- During assembly, two loose jaws slide into one gripper guide from opposite ends. This part keeps each on its own side of the middle.
- Datum: the guide's mid-plane, heights measured toward the broad outer face.
- Head: an aluminium wall from height 5.9 to 7.25 mm, with a 1.4 mm hole through it into the guide's groove. The hole's mouth is countersunk to 2.1 mm.
- Jaws: the rails' edges run at height 5.8 mm. In service their ends stop 0.85 mm either side of the hole's axis and must not touch this part.
- Load: a push by hand, in assembly only.
- It must stay below the outer face. One per gripper, 1,000 a year.

Only a hand push ever reaches this pin, so free-cutting brass, turned from wire, is enough.

A knurl 1.5 mm over its points holds it in the plain drilled 1.4 mm hole, which then needs no reaming. That radius of 0.75 mm also leaves 0.1 mm to the rails when the jaws are closed.

The pin is 2 mm long. Its top sits at height 6.85 mm, 0.4 mm below the outer face, and its lower end reaches 4.85 mm. It therefore overlaps the rails by 0.95 mm, and about the same length grips in the wall. A 0.2 mm chamfer leads it into the hole. The top has a 0.1 mm chamfer and a small centre dimple, 0.7 mm wide.

CAD program (FreeCAD, mm):

```python
"""Stop pin. Its lower end is at z = 0, which is height 4.85 in the guide, and z points to the outer face."""

import FreeCAD as App
import Part
from FreeCAD import Vector

EDGE = 0.2
STOP_D = 1.4
STOP_L = 2
STOP_PIP_D, STOP_EDGE = 0.7, 0.1
KNURL_D = STOP_D + 0.1  # over the stop pin's knurl


def half_section(*points):
    """A face through (diameter, z) corners, to revolve about z."""
    corners = [Vector(d / 2, 0, z) for d, z in points]
    return Part.Face(Part.makePolygon(corners + corners[:1]))


# Reaches into the guide's groove and keeps each jaw on its own side
pin = half_section(
    (0, 0), (KNURL_D - 2 * EDGE, 0), (KNURL_D, EDGE), (KNURL_D, STOP_L - STOP_EDGE), (KNURL_D - 2 * STOP_EDGE, STOP_L),
    (STOP_PIP_D, STOP_L), (0, STOP_L - STOP_PIP_D / 2),  # 90 degree pip
).revolve(Vector(0, 0, 0), Vector(0, 0, 1), 360)

result = pin
Part.show(result)
```
